Rotor shaft of a 50 W servo motor running at 3,000 rpm. Lengths run rearward from the motor's mounting face.
- Output: plain 8 h6, 25 long. A lip seal runs on it from -2.3 to 1.7.
- Load: 68 N sideways at -20, 39 N inward, 0.48 N m.
- Front bearing: bore 8, from 3 to 10, held both ways on the shaft. Rear bearing: bore 6, from 51.5 to 57.5.
- Rotor core with end rings: bore 9, from 19 to 44, put on from the rear. Its laminations have a 1.9 mm wide key whose inner face is 3.7 from the axis.
- A loose ring, bore 6.1, lies from 57.5 to 61.5; the resolver rotor must seat on it.
- Resolver rotor: bore 5, to 77.5, with a flat 2.1 from the axis in its rear half. A 0.8 washer and an M4 lock nut, 5 high, clamp it with 1.25 kN.
- 10,000 a year.

Bearings, core and resolver all need to run true, so the shaft is turned from C45 and every seat ground between centres in one holding. Reliefs 0.15 deep beside the shoulders let the wheel run out.

The diameters fall toward the rear from an 11 mm collar: 9.03 for the core, an 8.4 neck, 6 for the bearing and 4.99 for the resolver. Everything behind the collar goes on from that end. The collar backs both the front bearing and the first end ring; a circlip groove at 2.1 to 3 holds the bearing the other way.

The belt load gives 1,708 N mm at the relief beside the collar, 7.7 across: 38 MPa. The nut's 1.25 kN gives 177 MPa in the 3 mm thread relief, the most stressed section.

The keyway runs on through the neck and is open at its rear end, so the laminations can enter. The rear journal stops at 61, 0.5 short of the loose ring's end, so the resolver seats on the ring.

The model, in OpenSCAD:

```openscad
// Shaft.

$fn = 96;

LEAD_IN = 0.3;
FRONT_BEARING = [8, 22, 7];  // 608, located
FRONT_BEARING_Z = 3;
REAR_BEARING = [6, 19, 6];  // 626, sliding
REAR_BEARING_Z = 51.5;
SHAFT_GROOVE_D = 7.6;
SHAFT_GROOVE_W = 0.9;
SHIM_Z = FRONT_BEARING_Z + FRONT_BEARING[2];
SHEET = 0.5;
SHEETS = 40;
STACK = SHEET * SHEETS;  // length and start of the rotor's laminations, between the end rings
STACK_FROM = 21.5;
STACK_TO = STACK_FROM + STACK;
CORE_BORE = 9;
PRESS_FIT = 0.03;
KEY_W = 2;
KEY_FLOOR = 3.6;
BALANCE_T = 2.5;
SHAFT_D = 8;  // 8 h6 x 25, plain
SHAFT_OUT = 25;
JOURNAL_FIT = 0.004;  // journals k5
TAIL_PLAY = 0.01;
TAIL_FLAT = 2.1;
TAIL_FLAT_Z = 66;
COLLAR_D = 11;
NECK_D = 8.4;
SPACER_LIP = 0.5;
TAIL_THREAD = 4;
TAIL_RELIEF = [3, 1.5];
SHAFT_END = 84;
RELIEF_W = 1;
RELIEF_DEPTH = 0.15;
CENTRE_D = 2;  // centre holes for grinding
RESOLVER_Z = 61.5;
RESOLVER_LENGTH = 16;
TAIL_D = 5;
RESOLVER_TO = RESOLVER_Z + RESOLVER_LENGTH;

// A half section through [diameter, z] points, to be revolved about z.
module section(points) {
    polygon([for (p = points) [p[0] / 2, p[1]]]);
}

module ring_section(bore, outside, width, z = 0) {
    translate([bore / 2, z])
        square([(outside - bore) / 2, width]);
}

// Diameter and z of the shaft's outline, from the output end to the tail.
function shaft_profile() =
    let (
        front = FRONT_BEARING[0] + JOURNAL_FIT,
        rear = REAR_BEARING[0] + JOURNAL_FIT,
        core = CORE_BORE + PRESS_FIT,
        collar_to = STACK_FROM - BALANCE_T,
        core_to = STACK_TO + BALANCE_T + 1,
        tail_to = RESOLVER_TO - 0.5,
        journal_to = RESOLVER_Z - SPACER_LIP,
        tail = TAIL_D - TAIL_PLAY,
        relief_d = TAIL_RELIEF[0],
        relief_w = TAIL_RELIEF[1]
    )
    [
        [SHAFT_D - 1, -SHAFT_OUT],
        [SHAFT_D, 0.5 - SHAFT_OUT],
        [SHAFT_D, FRONT_BEARING_Z - SHAFT_GROOVE_W],
        [front, FRONT_BEARING_Z],
        [front, SHIM_Z],
        [COLLAR_D, SHIM_Z],
        [COLLAR_D, collar_to],
        [core, collar_to],
        [core, core_to - 1],
        [NECK_D, core_to],
        [NECK_D, REAR_BEARING_Z],
        [rear, REAR_BEARING_Z],
        [rear, journal_to - 0.6],
        [rear - 0.3, journal_to],
        [tail, journal_to],
        [tail, tail_to - LEAD_IN],
        [tail - 2 * LEAD_IN, tail_to],
        [relief_d, tail_to],
        [relief_d, tail_to + relief_w],
        [TAIL_THREAD, tail_to + relief_w],
        [TAIL_THREAD, SHAFT_END - 0.5],
        [TAIL_THREAD - 1, SHAFT_END]
    ];

// Diameter and start of the relief beside each shoulder.
function shaft_reliefs() =
    let (seats = [
        [FRONT_BEARING[0], SHIM_Z - RELIEF_W],
        [CORE_BORE, STACK_FROM - BALANCE_T],
        [REAR_BEARING[0], REAR_BEARING_Z],
        [TAIL_D, RESOLVER_Z - SPACER_LIP]
    ])
    [for (s = seats) [s[0] - 2 * RELIEF_DEPTH, s[1]]];

centre_depth = CENTRE_D / 2 / tan(30);

module shaft() {
    difference() {
        rotate_extrude()
            difference() {
                section(concat(
                    [[0, centre_depth - SHAFT_OUT], [CENTRE_D, -SHAFT_OUT]],
                    shaft_profile(),
                    [[CENTRE_D, SHAFT_END], [0, SHAFT_END - centre_depth]]
                ));
                // grinding reliefs at the shoulders
                for (r = shaft_reliefs())
                    ring_section(r[0], r[0] + 1, RELIEF_W, r[1]);
                // groove for the circlip that holds the front bearing to its collar
                ring_section(SHAFT_GROOVE_D, COLLAR_D, SHAFT_GROOVE_W, FRONT_BEARING_Z - SHAFT_GROOVE_W);
            }
        // keyway that clocks the laminations
        translate([KEY_FLOOR, 0, 0])
            rotate([90, 0, 90])
                linear_extrude(CORE_BORE)
                    hull()
                        for (z = [STACK_FROM, REAR_BEARING_Z])
                            translate([0, z])
                                circle(d = KEY_W);
        // flat that clocks the resolver's rotor
        translate([TAIL_FLAT, -TAIL_D / 2, TAIL_FLAT_Z])
            cube([TAIL_D, TAIL_D, SHAFT_END - TAIL_FLAT_Z]);
    }
}

shaft();
```
